- What it is for: the surgeon takes hold here to free the joints of a medical arm. The touch must reach a force-sensing foil underneath, and the fingers must find the place through a drape without looking.
- Seat: a recess in a Ø50 aluminium tube, 83.3 × 19.3 mm with round ends. Its flat floor is 22.6 mm from the tube's axis.
- Foil: 82 × 18 × 0.3 mm, already bonded to that floor. It must not get hotter than 70 °C.
- Hand force up to 40 N, through gloves and drape.
- Wiped with disinfectant after each operation; no gap may hold dirt.
- Three on each arm: 450 a year.

The pad has to be soft enough to pass on a light squeeze and must stand disinfectant, so it is silicone. At 450 a year a simple press mould is justified. The foil wouldn't survive the mould's heat, so the pad is made alone and bonded on afterwards with a primer and a silicone adhesive that cures cold.

The underside is flat, to load the foil evenly. The outline is 83 × 19 mm, 0.15 mm inside the recess all round, a gap that the adhesive fills. A rim follows the tube's curve and stands 0.7 mm above it. From it a crown rises to 2.6 mm above the tube, with flanks leaning 32° inward; that is what the fingers feel, and the drape doesn't catch on it. The middle is 4.7 mm thick.

The rim's sides have 2° of draft. There are no undercuts, so the pad leaves a two-part mould easily.

The part in FreeCAD (millimetres):

```python
"""Forearm grip pad."""

import math
import FreeCAD as App
import Part
from FreeCAD import Vector

NECK_R = 25
PAD_PROUD = 2.6
FOIL = 0.3
FORE_PAD = dict(start=114, end=197, width=19, floor=22.6)


def tapered_slot(length, width, height, draft):
    """A slot along x that stands on z = 0 and narrows upward."""
    r = width / 2
    top_r = r - height * math.tan(math.radians(draft))
    x = length / 2 - r
    profile = Part.makePolygon([
        Vector(-x, -r, 0),
        Vector(-x, r, 0),
        Vector(-x, top_r, height),
        Vector(-x, -top_r, height),
        Vector(-x, -r, 0),
    ])
    middle = Part.Face(profile).extrude(Vector(2 * x, 0, 0))
    end = Part.makeCone(r, top_r, height, Vector(0, 0, 0), Vector(0, 0, 1), 180)
    end = end.rotated(Vector(0, 0, 0), Vector(0, 0, 1), -90).translated(Vector(x, 0, 0))
    other_end = end.rotated(Vector(0, 0, 0), Vector(0, 0, 1), 180)
    return middle.multiFuse([end, other_end]).removeSplitter()


def grip_pad(pad, tube_r):
    """A rim that follows the tube, and a raised crown; z = 0 lies on the sensor foil."""
    length, width, axis = pad["end"] - pad["start"], pad["width"], -pad["floor"] - FOIL
    layers = []
    for inset, proud, draft in ((0, 0.7, 2), (0.4, PAD_PROUD, 32)):
        slot = tapered_slot(length - 2 * inset, width - 2 * inset, 7, draft)
        # pointing along -x, the cylinder has its seam underneath, clear of the pad
        tube = Part.makeCylinder(tube_r + proud, 2 * length, Vector(length, 0, axis), Vector(-1, 0, 0))
        layers.append(slot.common(tube))
    rim, crown = layers
    return rim.fuse(crown).removeSplitter()


result = grip_pad(FORE_PAD, NECK_R)
Part.show(result)
```
